Under each corner of a small quadcopter's propeller guard we need a shoe that does two jobs: it anchors the bumper's screws, and it is what the drone lands on.

Measure from the rotor axis, at the guard's underside. The guard's opening has a radius of 24.25 mm, and the blades turn at 23 mm. The bumper above is an arc out to 28.8 mm, reaching 8.3 mm past the outward quarter at each end, with ears of 3.2 mm radius. Its three M1.6 thread-forming screws come down 27.5 mm from the axis, at 0, 45 and 90 degrees, and reach 3.5 mm below the guard.

Other screw heads hang 2 mm below the guard and must not touch the floor. A corner bump of 40 N reaches bumper and shoe together. Floors are hard and dry. Make 800 a year.

The screws need 3.5 mm of material and the drone needs ground clearance, so one feature serves both: a foot under each screw.

The shoe is a 2 mm plate with the bumper's outline, starting at the guard's opening radius of 24.25 mm. Three feet, 5 mm across and 2 mm high, make it 4 mm deep at the screws. The tips end 0.5 mm above the floor, and the other screw heads clear it by 2 mm.

It is printed solid in PETG, because the screws form their threads in it. The pilot holes are 1.3 mm, with a small countersink so that the first thread doesn't lift the clamped face.

That face lies on the print bed, which makes it flat and lets the feet grow upward without support. The feet have a 0.5 mm chamfer, so they slide over a floor joint instead of catching.

The part in CadQuery (millimetres):

```python
"""Bumper shoe. It lies under the rim, takes the bumper's screws, and has three landing feet."""

from math import cos, hypot, radians, sin
import cadquery as cq

m16_pilot = 1.3
lead_in = 0.3
opening_r, rim_w = 24.25, 3
rim_r = opening_r + rim_w
ear_at = 27.5
ear_step = 45
bumper_out = 28.8
bumper_past, bumper_ear_r, bumper_blend, bumper_end_r = 8.3, 3.2, 2, 1
shoe_t, foot_d, foot_h = 2, 5, 2
ear_angles = (0, ear_step, 2 * ear_step)


def polar(r, angle):
    return r * cos(radians(angle)), r * sin(radians(angle))


ears = [polar(ear_at, a) for a in ear_angles]


def eared_disc(radius, ear, blend, thickness):
    disc = cq.Workplane("XY").circle(radius).extrude(-thickness)
    for x, y in ears:
        disc = disc.union(cq.Workplane("XY").center(x, y).circle(ear).extrude(-thickness))
    # the inside corners, where the ears meet the disc
    return (
        disc.edges("|Z")
        .filter(lambda e: abs(hypot(e.Center().x, e.Center().y) - radius) < 0.01)
        .fillet(blend)
    )


def bumper_plate(inner, thickness):
    """The outline that a bumper and its shoe share, about the rotor axis."""
    quarter = (
        cq.Workplane("XY")
        .box(2 * bumper_out, 2 * bumper_out, 4 * thickness, centered=(False, False, True))
        .translate((-bumper_past, -bumper_past, 0))
    )
    return (
        eared_disc(bumper_out, bumper_ear_r, bumper_blend, thickness)
        .cut(cq.Workplane("XY").circle(inner).extrude(thickness, both=True))
        .intersect(quarter)
        .edges("|Z")
        .filter(
            lambda e: min(e.Center().x, e.Center().y) < 0.01 - bumper_past
            and hypot(e.Center().x, e.Center().y) > rim_r
        )
        .fillet(bumper_end_r)
    )


feet = cq.Workplane("XY").workplane(offset=-shoe_t).pushPoints(ears).circle(foot_d / 2).extrude(-foot_h)

shoe = (
    bumper_plate(opening_r, shoe_t)
    .union(feet)
    .faces("<Z")
    .edges()
    .chamfer(0.5)
    .faces(">Z")
    .workplane(origin=(0, 0, 0))
    .pushPoints(ears)
    .cskHole(m16_pilot, m16_pilot + 2 * lead_in, 90)
)

result = shoe
```
